A ceramic cup shields the nozzle of a plasma torch, and a nut that is turned by hand has to carry it, so that a chipped cup can be changed without tools. The lower face of a 30 mm grip is the datum: from there a brass collar with an outside thread M27 x 1 reaches 5.5 mm down, and the cup's flange, 25.5 mm across and 2.75 mm thick, hangs with its underside 8.5 mm down, over a 23 mm body that runs straight to 20 mm down. Brass and ceramic grow differently as they heat, so the cup must never be clamped; the brass carries pilot current, spatter flies close by, and 500 nuts a year are needed.

The cup has to hang, not be gripped. The nut therefore stops against the grip above it and not on the ceramic, and its lip holds the flange with play on every side.

- **Play:** the lip lies 8.5 mm below the grip, which leaves the 2.75 mm flange a room 3 mm high. Round the flange the bore is 26 mm, and round the body 23.5 mm, so there is 0.25 mm all round in both places.
- **Lip:** 2.5 mm thick. It reaches 1 mm under the flange, and still 0.75 mm when the cup hangs to one side.
- **Material:** phenolic laminate covers the live brass and, as a thermoset, doesn't melt under spatter. It is turned, bored and tapped from rod.
- **Outside:** 30 mm, level with the grip, which leaves 1.5 mm of wall over the M27 x 1 thread. It tapers to 28 mm at the lower end.

CAD program (CadQuery, mm):

```python
"""Cup nut. Screwed by hand against the grip; its lip carries the cup.

z counts up from the nozzle's tip; the grip's lower face lies at z = 29 (CAP_Z).
"""

import cadquery as cq

FINE = 1  # pitch of fine threads
CAP_D = 30
CAP_Z = 29
LINER_COLLAR_Z = 23.5
CUP_D = 23
CUP_FLANGE_Z = 20.5
CUP_PLAY = 0.25
CUP_NUT_Z = 18
CUP_THREAD = 27
CUP_NUT_THREAD_Z = LINER_COLLAR_Z - FINE

lip, core = CUP_D / 2 + CUP_PLAY, (CUP_THREAD - FINE) / 2

# (radius, z) points, revolved about z
nut = (
    cq.Workplane("XZ")
    .polyline([
        (lip, CUP_NUT_Z),
        (CAP_D / 2 - 1, CUP_NUT_Z),
        (CAP_D / 2, CUP_NUT_THREAD_Z),
        (CAP_D / 2, CAP_Z),
        (CUP_THREAD / 2, CAP_Z),
        (CUP_THREAD / 2, CUP_NUT_THREAD_Z),
        (core, CUP_NUT_THREAD_Z),
        (core, CUP_FLANGE_Z),
        (lip, CUP_FLANGE_Z),
    ])
    .close()
    .revolve(360, (0, 0, 0), (0, 1, 0))
)

result = nut
```
